The head of a robot turns on a shaft in its own bearings. A servo below turns that shaft through this part, which must pass on torque and nothing else: no weight, and no side force if the two axes are slightly off.

Heights are from the servo horn's face.

- Horn: 28 mm across, with an 8 mm pilot 2 mm high and four M2.5 threads on a 22 mm circle, 90 degrees apart.
- Shaft: 20 mm, ending in a flat tongue 8.95 mm wide across its full diameter. The tongue's tip is at 3.5 mm and its root at 11.5.
- Torque: 7.3 N m at stall, both ways.
- Turn: 80 degrees to each side.
- The shaft is lowered in from above, after this part is screwed down. The plate that holds its bearings can shift 0.25 mm each way until its own screws are tight.
- Play should stay under half a degree.
- One a year.

A slot answers the tongue. It drives the shaft round but leaves it free upward and along the slot, so the servo carries no weight. Across the slot the tongue has only 0.025 mm to each side, and the slot turns with the head, so an offset that lies along it in one position lies across it a quarter turn on. The shaft must therefore be lined up both ways. Turning it with its bearings' plate loose isn't enough, for the slot then carries the plate round, offset and all. So the plate's screws are only nipped, and in the middle of the range a dial gauge is set against the plate's side, square to the slot: in that direction the shaft is now in line. The servo turns the shaft slowly to one end of its range, and the plate is slid along the slot until the gauge is back at its first reading. The screws are tightened once a slow turn from end to end no longer moves the gauge.

The hub is a disc turned from 6061-T6, 28 mm like the horn and 9 mm high, with an 8.1 mm bore that finds the pilot. The slot is milled 9 mm wide, down to 3 mm, and central to the rim. The bore lets the hub sit 0.05 mm off the servo's axis, twice what the tongue has to each side, so the rim is trued to 0.01 mm with a dial gauge, while the servo turns it, before the hub's screws are tightened. That leaves 0.5 mm under the tongue and 2.5 mm above the hub, so neither end can touch. With 0.05 mm of clearance over an 18 mm tongue the play is about 0.3 degrees in all.

The tongue sits 5.5 mm deep. At stall its edges press with about 610 N a side, 12 MPa on average and twice that at the ends, which aluminium bears. The four screws stand at 45 degrees to the slot, where their heads just clear both the slot and the rim.

The model, in build123d:

```python
"""Pan hub. Its slot drives the shaft's tongue, and leaves it free along the slot and upward"""

import math
from build123d import *

UP = (0, 0, 1)
CLEAR = {2: 2.4, 2.5: 2.9, 3: 3.4, 4: 4.5, 5: 5.5, 6: 6.6, 8: 9}  # ISO 273 medium
SLEEVE_EDGE = 0.4


def pm(size, about=0):
    """The two places that lie size to each side of about."""
    return about - size, about + size


def polar(radius, degrees):
    return radius * math.cos(math.radians(degrees)), radius * math.sin(math.radians(degrees))


SERVOS = {
    "large": dict(w=40, nose=14, tail=51, t=46, horn=28, circle=22, used=(45, 135, 225, 315), thread=2.5, hole_x=15, hole_y=(-26, -42)),
    "medium": dict(w=40, nose=13, tail=48, t=41, horn=28, circle=22, used=(45, 135, 225, 315), thread=2.5, hole_x=15, hole_y=(-26, -42)),
    "small": dict(w=36, nose=11, tail=39, t=36, horn=22, circle=16, used=(270, 0, 90, 180), thread=2, hole_x=13, hole_y=(-20, -32)),
}
LARGE, MEDIUM, SMALL = SERVOS.values()
PILOT_D = 8
PAN_HUB_H = 9
PAN_SLOT = (9, 3)


def span(x, y, z, mode=Mode.ADD):
    """A box between two limits on each axis."""
    with Locations((sum(x) / 2, sum(y) / 2, sum(z) / 2)):
        Box(abs(x[1] - x[0]), abs(y[1] - y[0]), abs(z[1] - z[0]), mode=mode)


def rods(d, length, way, points, mode=Mode.ADD):
    """Cylinders that start at the points and run along way."""
    with Locations(*[Plane(p, z_dir=way).location for p in points]):
        Cylinder(d / 2, length, align=(Align.CENTER, Align.CENTER, Align.MIN), mode=mode)


def holes(d, depth, way, points):
    rods(d, depth, way, points, Mode.SUBTRACT)


def profile(points, radius=0):
    """A polygon's face; a corner is rounded by its third number, or else by radius."""
    corners = [Vector(p[0], p[1]) for p in points]
    ends, edges = [], []
    for k, (p, here) in enumerate(zip(points, corners)):
        r = p[2] if len(p) > 2 else radius
        a, b = (corners[k - 1] - here).normalized(), (corners[(k + 1) % len(corners)] - here).normalized()
        half = math.radians(a.get_angle(b)) / 2
        ends.append((here + a * r / math.tan(half), here + (a + b).normalized() * (r / math.sin(half) - r), here + b * r / math.tan(half)))
    for k, (start, middle, end) in enumerate(ends):
        if (ends[k - 1][2] - start).length > 1e-6:
            edges.append(Edge.make_line(ends[k - 1][2], start))
        if (end - start).length > 1e-6:
            edges.append(Edge.make_three_point_arc(start, middle, end))
    face = Face(Wire(edges))
    return face if face.normal_at().Z > 0 else -face


def turned(points):
    """Revolves a half section of (radius, z) about z."""
    revolve(Plane.XZ * profile(points), Axis.Z)


def ring(outside, bore, length, edge=SLEEVE_EDGE):
    """The half section of a sleeve with broken outer edges."""
    return [(bore / 2, 0), (outside / 2 - edge, 0), (outside / 2, edge), (outside / 2, length - edge), (outside / 2 - edge, length), (bore / 2, length)]


def horn_holes(servo, z=0):
    """The places of the horn's four threads."""
    return [(*polar(servo["circle"] / 2, angle), z) for angle in servo["used"]]


with BuildPart() as hub:
    turned(ring(MEDIUM["horn"], PILOT_D + 0.1, PAN_HUB_H))
    holes(CLEAR[2.5], PAN_HUB_H, UP, horn_holes(MEDIUM))
    span(pm(MEDIUM["horn"]), pm(PAN_SLOT[0] / 2), (PAN_SLOT[1], PAN_HUB_H), Mode.SUBTRACT)

result = hub.part
```
